- Drives a saw's wheel from its motor through one ribbed belt, which the user moves between two speeds.
- Datum: the shoulder of the motor shaft. The shaft is 14 mm thick and 40 mm long, with a 1 mm fillet at the shoulder.
- Its key is 5 mm wide, stands 2 mm proud and reaches from 2 to 27 mm.
- The driven pulley has steps of 128 mm, centred at 32 mm, and 114 mm, centred at 17 mm. Shaft centres are 131 mm apart.
- Belt: section PJ, six ribs, pitch 2.34 mm.
- Motor: 1,400 rpm, 5.1 N m, 9 N m at peak. Wanted at the driven pulley: 375 to 395 rpm and 655 to 695 rpm.
- It must pass through a 93 mm opening with the motor.
- Sawdust about; 3,000 a year.

The steps are 34 and 55 mm. The belt's cords, which set the speed, run about 1.2 mm outside the rims, so I count 2.4 mm more on each diameter. The fast pair then gives 1,400 x 57.4 / 116.4 = 690 rpm and the slow pair 1,400 x 36.4 / 130.4 = 391 rpm, both in range. Taken from the rims alone, the small step would be 128 x 383 / 1,400 = 35 mm, and the slow pair would run at 1,400 x 37.4 / 130.4 = 402 rpm, 7 rpm too fast. Both pairs need a belt of about 534 mm, so moving it needs no new motor position.

I turn the pulley from free-cutting steel. Steps, grooves and bore are cut in one holding, so the grooves run true to the shaft. Steel also suits the small step: between the keyway's corner and the groove's root there remain about 5.4 mm.

At the peak of 9 N m the key carries 9 / 0.007 = 1,290 N. On 20 x 2 mm of flank that is 32 MPa.

Behind the large step a 38 mm hub gives thread for an M6 set screw, 5 mm from the shoulder, which presses on the key. The bore's mouth opens to 16.4 mm to clear the shaft's fillet.

The model, in CadQuery:

```python
"""Motor pulley. The shaft lies along y and points to -y; its shoulder, the datum, is at y = 56."""

import math
import cadquery as cq

MOTOR_KEY = (5, 3, 2.3)
MOTOR_SHAFT_D = 14
STEP_YS = (24, 39)
MOTOR_STEPS = (34, 55)  # rims; the belt's cords run 1.2 outside them and set the speed
RIBS, RIB_PITCH, RIB_DEPTH = 6, 2.34, 2
PULLEY_FRONT, PULLEY_BACK, PULLEY_SET_Y, PULLEY_HUB_D, PULLEY_MOUTH_D = 16, 56, 51, 38, 16.4
STEP_EDGE, STEP_END = sum(STEP_YS) / 2, STEP_YS[1] + 7.5


def rib_places(middle):
    return [middle + (k - (RIBS - 1) / 2) * RIB_PITCH for k in range(RIBS)]


def rib_width(depth):
    return RIB_PITCH - 0.4 - 2 * depth * math.tan(math.radians(20))


def ribbed(d, middle, depth=RIB_DEPTH):
    """Corners (radius, y) of the 40 degree PJ grooves on one step."""
    mouth, root = rib_width(0) / 2, rib_width(depth) / 2
    return [corner for y in rib_places(middle) for corner in ((d / 2, y - mouth), (d / 2 - depth, y - root), (d / 2 - depth, y + root), (d / 2, y + mouth))]


slow, fast = MOTOR_STEPS
hub = PULLEY_HUB_D / 2
length = PULLEY_BACK - PULLEY_FRONT
pulley = (
    cq.Workplane("XY")
    .polyline([
        (0, PULLEY_FRONT),
        (slow / 2 - 0.5, PULLEY_FRONT),
        (slow / 2, PULLEY_FRONT + 0.5),
        *ribbed(slow, STEP_YS[0]),
        (slow / 2, STEP_EDGE),
        (fast / 2, STEP_EDGE),
        *ribbed(fast, STEP_YS[1]),
        (fast / 2, STEP_END),
        (hub, STEP_END),
        (hub, PULLEY_BACK - 0.5),
        (hub - 0.5, PULLEY_BACK),
        (PULLEY_MOUTH_D / 2, PULLEY_BACK),
        (0, PULLEY_BACK - PULLEY_MOUTH_D / 2),
    ])
    .close()
    .revolve(360, (0, 0, 0), (0, 1, 0))
)

# keyed hub 14
key_width, _, key_depth = MOTOR_KEY
shaft = cq.Workplane("XZ", origin=(0, PULLEY_FRONT, 0)).circle(MOTOR_SHAFT_D / 2).extrude(-length)
key = (
    cq.Workplane("XY", origin=(0, PULLEY_FRONT, 0))
    .box(key_width, length, MOTOR_SHAFT_D / 2 + key_depth, centered=(True, False, False))
)
set_screw = cq.Workplane("XY").center(0, PULLEY_SET_Y).circle(6 / 2).extrude(hub)

result = pulley.cut(shaft).cut(key).cut(set_screw)
```
